A lifting arm's head turns endlessly on this vertical spindle, which also brings compressed air up to it. Take the underside of the head plate as datum: the plate has a 60 mm register bore and eight 13.5 mm holes on a 112 mm circle, at ±18° and ±45° from its front and back. Below it come a lip seal for a 95 mm land (45 to 57 mm down), a tapered bearing cone of 80 mm bore (59 to 88 mm), a second one (259 to 288 mm), then a 1.5 mm shield and an M80x2 nut 18 mm high. G1/2 fittings screw in at both ends. The load turns with the spindle: 4.1 kN·m and 2.7 kN downwards. Forty are needed a year.

The worst section is the 80 mm journal at the upper bearing: 4.1 kN·m / 50,100 mm³ = 82 MPa, which C45 carries. But the corner between journal and shoulder lies there. Left sharp, with only the 0.4 mm of a tool's nose, it would raise the peak to about 4 × 82 = 328 MPa, over the 275 MPa at which C45 of this size yields. So it has a 1 mm radius, which the cone's 1.5 mm chamfer clears; the stress peaks at about 3 × 82 = 246 MPa. It is turned between chuck and centre; journal and seal land are then ground.

The load stays fixed relative to the cones, so both may slide on. The journal is 79.98 mm, and the nut can set the preload. The 95 mm land gives the upper cone its shoulder and the seal its track.

A 136 mm flange, 20 mm thick, holds eight M12 threads. They clear the seal land by 2.5 mm, and a 10 mm spigot centres the head. A 19.1 mm bore right through replaces an air hose that endless turning would twist. A 4 mm relief groove ends the nut's thread.

The part in build123d (millimetres):

```python
"""Slew spindle. The load turns with it, so both cones slide on. Its bore is the air passage from the rotary union to the head.
z points up, and z = 0 lies 140 below the underside of the head plate (HEAD_Z)."""

from math import cos, radians, sin
from build123d import *

G12 = 20.955
SLIP = 0.04
B32016 = (80, 125, 29, 22)
SLEW_SEAL = (95, 125, 12)
DISC_T = 6
CALIPER_UP = 42
HOUSING_TOP = 95
SLEW_UPPER = 52
SLEW_LOWER = -119
SHOULDER_R = 1  # clears the 1.5 chamfer of the upper cone
SPINDLE_END, SPINDLE_FLANGE_D, SPINDLE_FLANGE_T, SPINDLE_SPIGOT, AIR_WAY = -172, 136, 20, 60, 19.1
HEAD_Z = HOUSING_TOP + DISC_T / 2 + CALIPER_UP
SPINDLE_PCD, SPINDLE_SCREW_ANGLES = 112, (-45, -18, 18, 45)  # degrees from the front, and the same again from the back
DOWN = (Align.CENTER, Align.CENTER, Align.MAX)
FLIP = Rot(180, 0, 0)


def polar(radius, angle):
    return radius * cos(radians(angle)), radius * sin(radians(angle))


def circle_of(diameter, count, start=0):
    return [polar(diameter / 2, start + 360 * k / count) for k in range(count)]


def at(points, z=0, frame=Location()):
    """Places on a face of the frame."""
    return [frame * Pos(x, y, z) for x, y in points]


def drill(places, diameter, depth):
    with Locations(*places):
        Cylinder(diameter / 2, depth, align=DOWN, mode=Mode.SUBTRACT)


def groove(bottom, top, start, end):
    """A square groove about z, between two diameters."""
    with BuildSketch(Plane.XZ) as section:
        with Locations(((bottom + top) / 4, (start + end) / 2)):
            Rectangle(abs(top - bottom) / 2, abs(end - start))
    revolve(section.sketch, Axis.Z, mode=Mode.SUBTRACT)


def turned(start, outside, inside=(), edge=1.0):
    """Half section of a turned piece. Steps are (diameter, up to z), from start; outside corners are chamfered."""
    def flank(steps):
        heights = [start, *(z for _, z in steps)]
        return [(d / 2, z) for k, (d, _) in enumerate(steps) for z in heights[k:k + 2]]
    corners = flank(outside) + flank(inside or [(0, outside[-1][1])])[::-1]
    points = []
    for a, b, c in zip(corners[-1:] + corners, corners, corners[1:] + corners[:1]):
        before, here, after = Vector(a), Vector(b), Vector(c)
        if b[0] and (here - before).cross(after - here).Z > 0 and min((here - before).length, (after - here).length) > 1.2 * edge:
            points += [here + (before - here).normalized() * edge, here + (after - here).normalized() * edge]
        else:
            points.append(here)
    with BuildSketch(Plane.XZ) as section:
        Polygon(*points, align=None)
    return section.sketch


SPINDLE_SCREWS = [spot for angle in SPINDLE_SCREW_ANGLES for spot in circle_of(SPINDLE_PCD, 2, angle)]

journal, shoulder, cone_end, top = B32016[0], SLEW_UPPER + B32016[2], SLEW_LOWER - B32016[2], HEAD_Z + 10
with BuildPart() as spindle:
    revolve(turned(SPINDLE_END, [(journal, cone_end + 1), (journal - SLIP / 2, shoulder), (SLEW_SEAL[0], HEAD_Z - SPINDLE_FLANGE_T), (SPINDLE_FLANGE_D, HEAD_Z), (SPINDLE_SPIGOT - SLIP, top)], edge=1.5), Axis.Z)
    fillet(spindle.edges().filter_by_position(Axis.Z, shoulder - 0.1, shoulder + 0.1).filter_by(GeomType.CIRCLE).sort_by(SortBy.RADIUS)[0], SHOULDER_R)
    groove(journal - 3, journal + 1, cone_end - 1, cone_end + 3)
    drill([Pos(0, 0, top)], AIR_WAY, top - SPINDLE_END)
    drill([Pos(0, 0, top), Pos(0, 0, SPINDLE_END) * FLIP], G12, 18)
    drill(at(SPINDLE_SCREWS, HEAD_Z), 12, SPINDLE_FLANGE_T)

result = spindle.part
```
